- Closes the left side of a recessed screen bay in a stainless sheet cabinet, and backs a hanging peg on the front post.
- Datum: x = 0 at the bay's side face, positive into the bay; y = 0 at the cabinet's front face, rearward; z = 0 at the sill.
- Front post: 1.5 mm sheet, from x +2 to the cabinet's side wall, whose inner face is at x -38.5; the bend between them has an inside radius of 3 mm.
- Bay lining, 1.5 mm sheet: a lip 20 mm down behind the front wall, a level shelf from the sill back to y 112, then a panel leaning back 30 degrees to the roof at y 264, z 263. It has three tabs, 20 long, centred at (y, z) = (56, -0.8), (131.6, 32.5) and (231.6, 205.7).
- Roof underside: z 317 at the front, falling 11.5 degrees rearward.
- Peg plate: two M4 screws through the post at x -19, z 241 and 289; 20 N hangs 47 mm ahead of the post.
- Spray reaches the bay. 60 a year.

One folded sheet can do both jobs: a side wall for the bay and a flange behind the post. I use 1.5 mm 304, as thick as the post and the lining and easy to weld to stainless sheet, laser-cut and folded once.

The side wall follows the lining and the roof's slope. It runs 30 mm below the sill and 10 to 16 mm, measured level, past the sloping panel's face, so the tab slots stay closed all round.

Those slots are 20.4 x 1.9 mm, 0.2 mm of play on each side of a tab. The lining therefore locates the cheek, and the slots are welded shut against spray. Between the tabs the lining only butts against the cheek, as the cheek's top edge does against the roof, so those seams are stitch-welded, with sealant between the stitches. Sealant also closes the joint between post and flange and the gap of about 1 mm between the flange's top and the roof.

The flange is 35 mm wide and lies flat behind the post. It ends 3.5 mm short of the side wall, clear of the cabinet's corner bend. Two 5.4 mm holes take M4 clinch nuts of the hardened kind for stainless sheet, so the peg's screws clamp post and flange together and need no loose nut in a closed corner.

The part in CadQuery (millimetres):

```python
"""Left cheek."""

import math
import cadquery as cq

SHEET = 1.5
BEND_R = 2
RELIEF = 2
TAB_PLAY = 0.2  # a side, round a tab in its slot
CLINCH = {4: (5.4, 7.9, 2), 6: (8.7, 11, 4)}  # clinch nuts: hole, body, height
EAVE_Z, SLOPE = 1373, 11.5  # the roof's underside over the front wall
SILL_Z = 1056
BAY_W, SHELF_D, BAY_FLANGE, TILT = 420, 112, 20, 30
CHEEK_MARGIN = 10
CHEEK_FLANGE = 35
LINER_TAB, LINER_TAB_PITCH = 20, 200  # welded shut in the cheeks' slots
SCREEN_UP = 138
PEG_X = -229
PEG_Z = 1321
DIAMOND_SCREWS = 48
SIDES = (-1, 1)


def tan(degrees):
    return math.tan(math.radians(degrees))


def roof_z(y):
    return EAVE_Z - y * tan(SLOPE)


BAY_TOP_Y = (SHELF_D + (EAVE_Z - SILL_Z) * tan(TILT)) / (1 + tan(SLOPE) * tan(TILT))  # where the sloping panel meets the roof


def cheek():
    """A side wall of the bay with a flange behind the front post; the origin lies on the sill, in its inner face."""
    low, behind = -BAY_FLANGE - CHEEK_MARGIN, SHELF_D + CHEEK_MARGIN
    bend = 2 * SHEET + BEND_R + RELIEF
    back = BAY_TOP_Y + CHEEK_MARGIN
    outer = BEND_R + SHEET
    wall = (
        cq.Workplane("XY", origin=(0, 0, low))
        .moveTo(-CHEEK_FLANGE, SHEET)
        .lineTo(-outer, SHEET)
        .tangentArcPoint((outer, outer))
        .lineTo(0, back)
        .lineTo(-SHEET, back)
        .lineTo(-SHEET, SHEET + outer)
        .tangentArcPoint((-BEND_R, -BEND_R))
        .lineTo(-CHEEK_FLANGE, 2 * SHEET)
        .close()
        .extrude(EAVE_Z - SILL_Z - low)
    )
    outline = (
        cq.Workplane("YZ")
        .polyline([
            (0, low),
            (behind + low * tan(TILT), low),
            (back, roof_z(BAY_TOP_Y) - SILL_Z - CHEEK_MARGIN),
            (back, roof_z(back) - SILL_Z),
            (bend, roof_z(bend) - SILL_Z),
            (0, roof_z(bend) - SILL_Z),
        ])
        .close()
        .extrude(CHEEK_FLANGE, both=True)
    )
    slot = (4 * SHEET, LINER_TAB + 2 * TAB_PLAY, SHEET + 2 * TAB_PLAY)
    shelf_slot = cq.Workplane("XY", origin=(0, SHELF_D / 2, -SHEET / 2)).box(*slot)
    panel_slots = (
        cq.Workplane("XY", origin=(0, SHELF_D, 0))
        .transformed(rotate=(90 - TILT, 0, 0))  # behind the screen's middle, from the sill
        .pushPoints([(0, SCREEN_UP + s * LINER_TAB_PITCH / 2, -SHEET / 2) for s in SIDES])
        .box(*slot)
    )
    return wall.intersect(outline).cut(shelf_slot).cut(panel_slots)


screw_holes = (
    cq.Workplane("XZ")
    .pushPoints([(PEG_X + BAY_W / 2, PEG_Z - SILL_Z + s * DIAMOND_SCREWS / 2) for s in SIDES])
    .circle(CLINCH[4][0] / 2)
    .extrude(-2 * SHEET)
)

result = cheek().cut(screw_holes)
```
